One of two side walls that join a vacuum lifter's grips to its base and close the housing between them. Datum: mid-length, on the base, outer face; x rearward, z up.
- Five M5 screws into the base at x 0, ±55.5, ±111, 15 mm inward, under 10 mm washers.
- 10 mm grip rods at (0, 109) and (191, 60). Either may pull up with 785 N, half of it on this wall. With the load upright, 245 N act along either rod, shared with the other wall.
- Housing 272 mm long, 48 mm high. The cover, 1.5 mm thick, lies flush on top; its tongues span x -112.5 to -56.5 and 50.5 to 74.5.
- Toggle at (-10, 35.5): M12 bush with a flat 5.1 mm below centre.
- Charging socket M8 at (10, 35.5); 2.9 mm guard screws at (±17, 26.5); gauge 28 x 15 mm at (-53, 33).
- No welding. Outdoor use. 300 a year.

Without welding, wall and foot have to be one folded sheet. I use 5052-H32, which folds without cracking, laser-cut with all its openings and then powder-coated.

The rear grip decides the thickness. Pulling up, it loads the last screw with 392/5 + 392 x 191 x 111 / 30,800 = 348 N. With 8.5 mm from the wall's middle to the washer and some 37 mm of flange, that bends 3 mm sheet with 53 MPa; it yields at 193. Along the rod the margin is thinner: I estimate yield near 445 N, and near 200 with 2 mm sheet.

The flange is 22 mm wide and 240 mm long, with a 4 mm relief slot at each end so the fold doesn't tear the wall. Above and behind the housing I leave only triangles: bars 15 mm wide up to the top grip and 12 mm to the rear one, with eyes of 11.5 mm radius round the rods.

The toggle's hole has a flat, which stops the switch turning. Notches 2 mm deep take the cover's tongues.

The part in build123d (millimetres):

```python
"""Switch side plate."""

import math
from build123d import *

CLEAR = {3: 3.4, 4: 4.5, 5: 5.8, 8: 8.5, 10: 10.8, 12: 12.5, 24: 24.5}  # laser-cut holes, with room for the powder coat
DECK = 23
BOX_L, BOX_W, BOX_H = 272, 122, 48
SIDE_T, SIDE_BEND = 3, 3
FLANGE_L, FLANGE_W, RELIEF_W, RELIEF_H = 240, 22, 4, 7.5
TOP_GRIP, REAR_GRIP = (0, 109), (191, 60)
EYE_R, UPRIGHT_FOOT, UPRIGHT_BAR, WINDOW_R = 11.5, 88, 15, 4
ARM_ROOT, ARM_HEEL, ARM_BAR, SLOT_R = 78, 8, 12, 2
BLEND_R, CORNER_R = 5, 1
FRAME_PITCH, FRAME_Y = 55.5, 46
FRAME_SCREWS = [(k * FRAME_PITCH, y) for y in (-FRAME_Y, FRAME_Y) for k in range(-2, 3)]
SHEET_T = 1.5
SEAM = 0.5
TONGUES = ((-113, -56), (50, 75))
ROD_D = 10
GUARD_SCREW_X = 17
GUARD_SCREW_H = 26.5
TOGGLE_X = -10
JACK_X = 10
CONTROL_H = 35.5
BUSH_FLAT = 5.1
GAUGE_X, GAUGE_H, GAUGE_L, GAUGE_W = -53, 33, 28, 15
GAUGE_PLAY = 0.6
BUTTON_X = 80
BUTTON_H = 24
SOUNDER_X = -86
SOUNDER_H = 26
SOUNDER_D = 24
TRAY_TOP = DECK + SHEET_T
MOUNT_LIP = 1.2
PUMP_X = -106
HEAD = 40
PUMP_Z = TRAY_TOP + MOUNT_LIP + HEAD / 2
BARB_PITCH = 12.5
BARB_END = 52
EXHAUST_Z = PUMP_Z + BARB_PITCH / 2
EXHAUST_BEND = 25
EXHAUST_X = PUMP_X + BARB_END + 1 + EXHAUST_BEND


def touch(start, centre, side):
    """Where a line from start runs into the eye round a grip's centre."""
    ray = Vector(*centre) - Vector(*start)
    lean = math.asin(EYE_R / ray.length)
    return Vector(*start) + ray.rotate(Axis.Z, side * math.degrees(lean)) * math.cos(lean)


def inside(start, centre, side, bar):
    """The edge of a window: parallel to that line, a bar's width inside it."""
    way = (touch(start, centre, side) - Vector(*start)).normalized()
    return Axis(Vector(*start) + way.rotate(Axis.Z, -side * 90) * bar, way)


def wall_outline(switch_side):
    """A side plate's wall as seen from the switch side: x along the pad, y up from the deck."""
    end = BOX_L / 2
    front_foot, rear_foot = (-UPRIGHT_FOOT / 2, BOX_H), (UPRIGHT_FOOT / 2, BOX_H)
    root, heel = (ARM_ROOT, BOX_H), (end, ARM_HEEL)
    with BuildSketch() as wall:
        with BuildLine():
            Polyline(touch(heel, REAR_GRIP, -1), heel, (end, 0), (-end, 0), (-end, BOX_H), front_foot, touch(front_foot, TOP_GRIP, 1))
            RadiusArc(touch(front_foot, TOP_GRIP, 1), touch(rear_foot, TOP_GRIP, -1), EYE_R)
            Polyline(touch(rear_foot, TOP_GRIP, -1), rear_foot, root, touch(root, REAR_GRIP, 1))
            RadiusArc(touch(root, REAR_GRIP, 1), touch(heel, REAR_GRIP, -1), EYE_R)
        make_face()
        fillet([v for v in wall.vertices() if any(math.dist((v.X, v.Y), p) < 0.01 for p in (front_foot, rear_foot, root, heel))], BLEND_R)
        fillet(wall.vertices().group_by(Axis.X)[0].sort_by(Axis.Y)[-1], CORNER_R)
        for edges, radius in (
            ((inside(front_foot, TOP_GRIP, 1, UPRIGHT_BAR), inside(rear_foot, TOP_GRIP, -1, UPRIGHT_BAR), Axis((0, BOX_H, 0), (1, 0, 0))), WINDOW_R),
            ((inside(root, REAR_GRIP, 1, ARM_BAR), inside(heel, REAR_GRIP, -1, ARM_BAR), Axis((end, 0, 0), (0, 1, 0))), SLOT_R),
        ):
            with BuildSketch(mode=Mode.SUBTRACT) as window:
                with BuildLine():
                    Polyline([edges[k].intersect(edges[k - 1]) for k in range(3)], close=True)
                make_face()
                fillet(window.vertices(), radius)
        for start, stop in TONGUES:
            with Locations(((start + stop) / 2, BOX_H)):
                Rectangle(stop - start, 2 * (SHEET_T + SEAM), mode=Mode.SUBTRACT)
        with GridLocations(FLANGE_L + RELIEF_W, 0, 2, 1):
            SlotOverall(2 * RELIEF_H, RELIEF_W, rotation=90, mode=Mode.SUBTRACT)
        with Locations(TOP_GRIP, REAR_GRIP):
            Circle(CLEAR[ROD_D] / 2, mode=Mode.SUBTRACT)
        if switch_side:
            with BuildSketch(mode=Mode.SUBTRACT):
                with Locations((TOGGLE_X, CONTROL_H)):
                    Circle(CLEAR[12] / 2)
                with Locations((TOGGLE_X, CONTROL_H - BUSH_FLAT - SEAM / 2)):
                    Rectangle(CLEAR[12], CLEAR[12], align=(Align.CENTER, Align.MAX), mode=Mode.SUBTRACT)
            with Locations((JACK_X, CONTROL_H)):
                Circle(CLEAR[8] / 2, mode=Mode.SUBTRACT)
            with Locations((-GUARD_SCREW_X, GUARD_SCREW_H), (GUARD_SCREW_X, GUARD_SCREW_H)):
                Circle(CLEAR[3] / 2, mode=Mode.SUBTRACT)
            with Locations((GAUGE_X, GAUGE_H)):
                Rectangle(GAUGE_L + GAUGE_PLAY, GAUGE_W + GAUGE_PLAY, mode=Mode.SUBTRACT)
        else:
            with Locations((EXHAUST_X, EXHAUST_Z - DECK), (BUTTON_X, BUTTON_H)):
                Circle(CLEAR[12] / 2, mode=Mode.SUBTRACT)
            with Locations((SOUNDER_X, SOUNDER_H)):
                Circle(CLEAR[SOUNDER_D] / 2, mode=Mode.SUBTRACT)
    return wall.sketch


switch_side = True

outline, knee = wall_outline(switch_side), SIDE_BEND + SIDE_T
with BuildPart() as side:
    with BuildSketch(Plane.XZ):
        add(outline)
        Rectangle(FLANGE_L, 2 * knee, mode=Mode.SUBTRACT)
    extrude(amount=-SIDE_T)
    with BuildSketch(Plane.YZ):
        with BuildLine():
            FilletPolyline((0, RELIEF_H), (0, 0), (FLANGE_W, 0), radius=knee)
            FilletPolyline((SIDE_T, RELIEF_H), (SIDE_T, SIDE_T), (FLANGE_W, SIDE_T), radius=SIDE_BEND)
            Line((0, RELIEF_H), (SIDE_T, RELIEF_H))
            Line((FLANGE_W, 0), (FLANGE_W, SIDE_T))
        make_face()
    extrude(amount=FLANGE_L / 2, both=True)
    with Locations([(x, y + BOX_W / 2, SIDE_T) for x, y in FRAME_SCREWS if y < 0]):
        Hole(CLEAR[5] / 2, SIDE_T)

result = side.part
```
